- Fixed front window of a balance's weighing chamber. It keeps draughts off the pan and gives a clear view of the sample.
- Datum: the floor of the groove in the deck in which it stands, and the groove's middle.
- The groove is 147.4 mm long, 2.5 mm deep and 3.4 to 3.5 mm wide.
- At the top, ribs of the frame stand in front of the pane and behind it, 3.5 mm apart. They start 211 mm above the datum. The frame itself begins at 215.5 mm; it rests on posts and must not press on the pane.
- The posts beside it are 148 mm apart, face to face.
- It bears only its own weight and a wiping hand. It is cleaned with water or 70% ethanol for years and must stay clear.
- The frame is fitted last, from above.
- 20,000 a year.

Years of ethanol would craze acrylic, and wiping would scratch and charge it. Glass stays clear, so the pane is a plain sheet of soda-lime glass, cut and ground, with no holes.

It is 3 mm thick, which leaves about 0.2 mm on each side in the groove. It drops in without force and cannot rattle far. The width is 147 mm: 0.2 mm short of the groove at each end, and 0.5 mm from each post, which lets little air through.

The height of 215 mm matters most. The pane ends 0.5 mm below the frame, so the frame comes down on its posts and not on the glass. It still stands 4 mm deep between the frame's ribs. With 2.5 mm in the groove below, it is held top and bottom without glue or clips. The corners are rounded to 1 mm, because a sharp glass corner chips as it is lowered into the groove.

The edges round both faces have a ground chamfer of 0.3 mm, because square ones would cut a hand that fits or wipes the pane. This leaves a flat 2.4 mm wide for the pane to stand on.

CAD program (build123d, mm):

```python
"""Front pane, drawn lying flat: x is its width, y its height above the groove's floor, z its thickness. The origin is at a lower corner, 73.5 mm to the side of the groove's middle."""

from build123d import *

DECK_Z = 85
GLASS, PLAY = 3, 0.25
PANE_W, PANE_Z = 147, DECK_Z - 2.5
FRAME_WALL = 2
LID_Z = 297.5
SEAT_Z = 300
PANE_HS = (SEAT_Z - FRAME_WALL - 0.5 - PANE_Z, LID_Z - FRAME_WALL - 0.5 - PANE_Z)
PEG_D = 3.5
w = PANE_W
h = PANE_HS[0]
holes = ()

with BuildPart() as part:
    with BuildSketch():
        RectangleRounded(w, h, 1, align=(Align.MIN, Align.MIN))
        for at in holes:
            with Locations(at):
                Circle(PEG_D / 2 + PLAY, mode=Mode.SUBTRACT)
    extrude(amount=GLASS)
    # the edges round both faces are ground, so that they cannot cut a hand
    chamfer(part.edges().group_by(Axis.Z)[0] + part.edges().group_by(Axis.Z)[-1], 0.3)

result = part.part
```
